The beam of a small gantry is an aluminium plate, 476 x 133.6 x 10, with two steel rails 420 long on its front. A motor on the plate warms it. Steel grows less than aluminium, so the bare plate would bow by about 0.02 mm per kelvin over the span. I want that below 0.005.

Stiffen it from behind, with two identical pieces along its length, centred 50 above and below the middle line. The plate has counterbored M5 holes there, at 38, 114 and 190 either side of mid-length. Columns stand against the plate's back with their inner faces 420 apart. The motor reaches 28.2 from the middle line, and a cover closes the space 112 behind the plate. The yearly need is 600.

Depth does the work here, so each rib is a plain bar on edge: 10 thick and 60 deep. With the two ribs, plate and bars form a channel, and by a two-metal estimate the bow falls from 0.02 to 0.003 mm per kelvin. That still has to be measured on a warm beam.

The ribs are 6061-T6, like the plate they stiffen. Steel bars would grow less than the plate and bow it the other way, by the same estimate about 0.002 mm per kelvin. That would pass too, but the pair would weigh 3.9 kg instead of 1.3.

At 416 long they leave 2 mm at each column, so they never decide the width of the bridge. The inner faces lie 45 from the middle line, well clear of the motor.

The front edge is milled straight, because the screws pull the plate against it. Six blind M5 threads, 10 deep, spread that pull along the length; the 10 mm thickness leaves 2.5 beside each.

The model, in OpenSCAD:

```openscad
/* Beam rib. Two of them make the beam's plate a channel, which its steel rails bow by only 0.003 a kelvin as the motor warms it.

x = 0 is mid-length, y = 0 the middle of the rib's own thickness, and z = 0 its front edge, against the plate; z points forward on the machine. */

$fn = 96;

PITCH = 0.8;
PLATE_T = 10;
COLUMN_X = 217.5;
COLUMN_T = 15;
COLUMN_INNER = COLUMN_X - COLUMN_T / 2;
RIB_HALF = COLUMN_INNER - 2;
RIB_DEPTH = 60;
RIB_SCREWS = [-190:76:190];
eps = 0.01;

module drilled(d, depth) {
    translate([0, 0, -depth])
        cylinder(d = d, h = depth + eps);
}

// A blind thread at its major diameter, drilled three pitches deeper.
module tapped(size, depth) {
    drilled(size, depth);
    drilled(size - PITCH, depth + 3 * PITCH);
}

difference() {
    translate([-RIB_HALF, -PLATE_T / 2, -RIB_DEPTH])
        cube([2 * RIB_HALF, PLATE_T, RIB_DEPTH]);

    for (u = RIB_SCREWS)
        translate([u, 0, 0])
            tapped(5, 10);
}
```
